The electrics of a glue robot sit in its base and must slide out to the rear for service. Datum: x from the middle, y from the base's front, z from the bench.

- Side members 598 apart have grooves 4 deep, from z 23 to 25. The front panel's back is at y 0.
- Rear panel: inner face y 508.5, 4.5 holes at x ±90 and ±240, z 33.5.
- Power supply, 215 x 115, centred at (160, 135), M4 threads on 150 x 50.
- Four motor drivers, centred at x -215, -80, 60 and 200, y 305, holes 111 apart in x.
- Circuit board centred at (-130, 135), six M3 holes on 120 x 100 centres, underside at z 33.
- A rear fan, 38 m³/h, draws air in at the front.
- About 25 N of equipment, all earthed through this part at (262, 440).
- 300 a year.

One sheet can be floor, runner and earth at once. I use DC01 steel, 1.5 mm, laser-cut and folded twice. Zinc plating keeps the surface conducting, where paint would insulate what is screwed down.

The floor is 605 mm wide, so each edge runs 3.5 mm deep in its groove, with 0.5 mm of play in height. The folded flanges, 10 mm high in front and 18 mm at the rear, are 590 mm wide and pass between the side members. They stiffen the span; I estimate a sag of about 1 mm under the equipment, still to be tested. The rear flange has pressed-in M4 nuts for the panel.

Drivers and board also fasten to pressed-in nuts and standoffs, so they come off from above. Thirty slots of 5 x 40 mm near the front admit the air. Their 5,800 mm² keep it at 1.8 m/s at the fan's full flow.

The part in CadQuery (millimetres):

```python
"""Tray. A drawer: its sides run in the side members' grooves, and its rear flange carries the rear panel.

x and y are the base's; z = 0 is the tray's underside, 23 above the bench.
"""

import cadquery as cq

CLEAR = {3: 3.4, 4: 4.5, 5: 5.5, 8: 9}
SHEET = 1.5  # thickness of the tray and the rear panel; every bend has an inner radius of one thickness
BASE_W, BASE_D = 650, 510
SIDE_W, SIDE_D = 26, BASE_D - SHEET
INNER_W = BASE_W - 2 * SIDE_W
RUNNER_Z, RUNNER_DEEP, RUNNER_PLAY = 23, 4, 0.5  # the groove in which the tray slides out to the rear
TRAY_FRONT, TRAY_FLANGE_W, TRAY_FRONT_H, TRAY_REAR_H = 0.5, 590, 10, 18
TRAY_SCREW_X, TRAY_SCREW_Z = (-240, -90, 90, 240), 33.5
TRAY_VENT_AT, TRAY_VENT, TRAY_VENTS, TRAY_VENT_PITCH = (0, 35), (5, 40), 30, 12
SUPPLY_AT = (160, 135)
SUPPLY_HOLES = (150, 50)
DRIVER_X = {"Z": -215, "Y1": -80, "Y2": 60, "X": 200}
DRIVER_Y = 305
DRIVER_HOLES = 111
BOARD_AT = (-130, 135)
BOARD_HOLE_PITCH = (120, 100)
BOARD_HOLES = [(i * BOARD_HOLE_PITCH[0], k * BOARD_HOLE_PITCH[1] / 2) for i in (-1, 0, 1) for k in (-1, 1)]
EARTH_AT = (262, 440)
CLINCH_HOLE = {3: 4.2, 4: 5.4}
EAST = (1, 0, 0)
WEST = (-1, 0, 0)
BACK = (0, 1, 0)
FRONT = (0, -1, 0)


def grid(width, depth, about=(0, 0)):
    return [(about[0] + i * width / 2, about[1] + k * depth / 2) for i in (-1, 1) for k in (-1, 1)]


def angle(plane, long, high, t):
    """The section of a sheet bent once: its outer corner at the origin, its legs along +x and +y."""
    return (
        cq.Workplane(plane)
        .moveTo(long, 0)
        .lineTo(long, t)
        .lineTo(2 * t, t)
        .tangentArcPoint((t, 2 * t), relative=False)
        .lineTo(t, high)
        .lineTo(0, high)
        .lineTo(0, 2 * t)
        .tangentArcPoint((2 * t, 0), relative=False)
        .close()
    )


TRAY_SCREWS = [(x, TRAY_SCREW_Z) for x in TRAY_SCREW_X]
DRIVER_SCREWS = [(x + k * DRIVER_HOLES / 2, DRIVER_Y) for x in DRIVER_X.values() for k in (-1, 1)]
STANDOFFS = [(BOARD_AT[0] + x, BOARD_AT[1] + y) for x, y in BOARD_HOLES]

half, front, rear = INNER_W / 2 + RUNNER_DEEP - RUNNER_PLAY, TRAY_FRONT + 4 * SHEET, SIDE_D - 4 * SHEET
tray = (
    cq.Workplane("XY")
    .center(0, (front + rear) / 2)
    .rect(2 * half, rear - front)
    .extrude(SHEET)
    .edges("|Z")
    .fillet(2)
)
holes = {CLEAR[4]: grid(*SUPPLY_HOLES, SUPPLY_AT), 4: [EARTH_AT], CLINCH_HOLE[4]: DRIVER_SCREWS, CLINCH_HOLE[3]: STANDOFFS}
for d, places in holes.items():
    tray = tray.cut(cq.Workplane("XY").pushPoints(places).circle(d / 2).extrude(SHEET))
vents = (
    cq.Workplane("XY")
    .center(*TRAY_VENT_AT)
    .rarray(TRAY_VENT_PITCH, 1, TRAY_VENTS, 1)
    .slot2D(TRAY_VENT[1], TRAY_VENT[0], 90)
    .extrude(SHEET)
)
tray = tray.cut(vents)

front_flange = angle(cq.Plane((0, TRAY_FRONT, 0), BACK, EAST), 4 * SHEET, TRAY_FRONT_H, SHEET)
rear_flange = angle(cq.Plane((0, SIDE_D, 0), FRONT, WEST), 4 * SHEET, TRAY_REAR_H, SHEET)
tray = tray.union(front_flange.extrude(TRAY_FLANGE_W / 2, both=True))
tray = tray.union(rear_flange.extrude(TRAY_FLANGE_W / 2, both=True))
tray = tray.cut(
    cq.Workplane("XZ", origin=(0, SIDE_D, 0))
    .pushPoints([(x, z - RUNNER_Z) for x, z in TRAY_SCREWS])
    .circle(CLINCH_HOLE[4] / 2)
    .extrude(SHEET)
)

result = tray
```
